A launching carriage carries a small unmanned aeroplane, which rests on two rollers. The part wanted here is what those rollers turn on. It spans two upright plates whose inner faces are 164 mm apart, each with a 6.6 mm hole on the common axis. Taking the middle of the span as datum, the rollers are centred 70.7 mm to either side. They are 22 mm wide and 30 mm in diameter, and will be bored to suit, as will the loose tube that keeps them apart. At launch the pair carries about 0.7 kN downward. Dust and dew are normal. We build 60 carriages a year, with one of these in each.

The rollers sit close to the plates, so bending is small. Half the load, 350 N, acts 11.3 mm from a plate and gives 4 N m. On a 12 mm bar drilled for its end thread that is 25 MPa, far below what 6061-T6 stands. The thread decides the diameter instead. The plates' holes suit M6, and 12 mm leaves 3 mm of wall round it where 10 mm would leave 2 mm.

The bar is sawn from drawn rod, faced to 164 mm so that it also spaces the plates, and tapped M6 to a depth of 15 mm at both ends. A 0.5 mm chamfer lets the rollers slide on. The drawn surface is smooth enough for plastic rollers that turn only briefly at each launch, so nothing is turned on the diameter.

The model, in CadQuery:

```python
"""Rest bar. It stands along z with one end at z = 0; the middle of the span is at z = 82."""

import cadquery as cq

END_CHAMFER = 0.5
CRADLE_X = 82
BAR_D, BAR_TAP = 12, 15  # diameter, and depth of the end threads
diameter = BAR_D
length = 2 * CRADLE_X
thread = 6
depth = BAR_TAP

result = (
    cq.Workplane("XY")
    .circle(diameter / 2)
    .extrude(length)
    .edges("%CIRCLE")
    .chamfer(END_CHAMFER)
    .faces(">Z")
    .workplane()
    .hole(thread, depth)
    .faces("<Z")
    .workplane()
    .hole(thread, depth)
)
```
